The hollow vinyl head of a chef figure, under 1 kg with its hat, has to sit upright on a metal post while the machine below shakes it up to 187 times a minute. The neck is open at the bottom, 103 mm inside with a 2.5 mm wall; the post is 30 mm in diameter and straight for 18 mm above a 54 mm flange, and an M5 screw runs in from the nape 9 mm above that flange to a thread in the post. It must come off with one screw, the kitchen is damp but the neck is covered, and 300 are needed a year.

Soft vinyl cannot locate itself on a 30 mm post, so a stiff disc has to fill the neck. Plywood does this cheaply, takes glue well and is routed to shape with no tooling.

The disc is 102.7 mm across, which leaves 0.15 mm all round for glue. Its 30.4 mm bore slides over the post. It is 18 mm thick, the full straight length of the post. Play alone would let the head tilt by 0.4/18, about 1.3°, but the disc also rests on the 54 mm flange, and that sets it upright.

A 5.5 mm hole runs in from the rim at half thickness, on the nape side only. The M5 screw passes through it into the post, so it stops the head from turning and from lifting off.

CAD program (CadQuery, mm):

```python
"""Neck plug. Glued into the neck, it sits on the neck post."""

import cadquery as cq

NECK_R = 54
HEAD_WALL = 2.5
CLEAR = {3: 3.4, 4: 4.5, 5: 5.5, 6: 6.6, 8: 9, 10: 11}
NECK_POST_D = 30
NECK_PLUG = 18

plug = (
    cq.Workplane("XY")
    .circle(NECK_R - HEAD_WALL - 0.15)
    .circle(NECK_POST_D / 2 + 0.2)
    .extrude(NECK_PLUG)
)
screw_hole = (
    cq.Workplane("XZ", origin=(0, 0, NECK_PLUG / 2))
    .circle(CLEAR[5] / 2)
    .extrude(-NECK_R)
)

result = plug.cut(screw_hole)
```
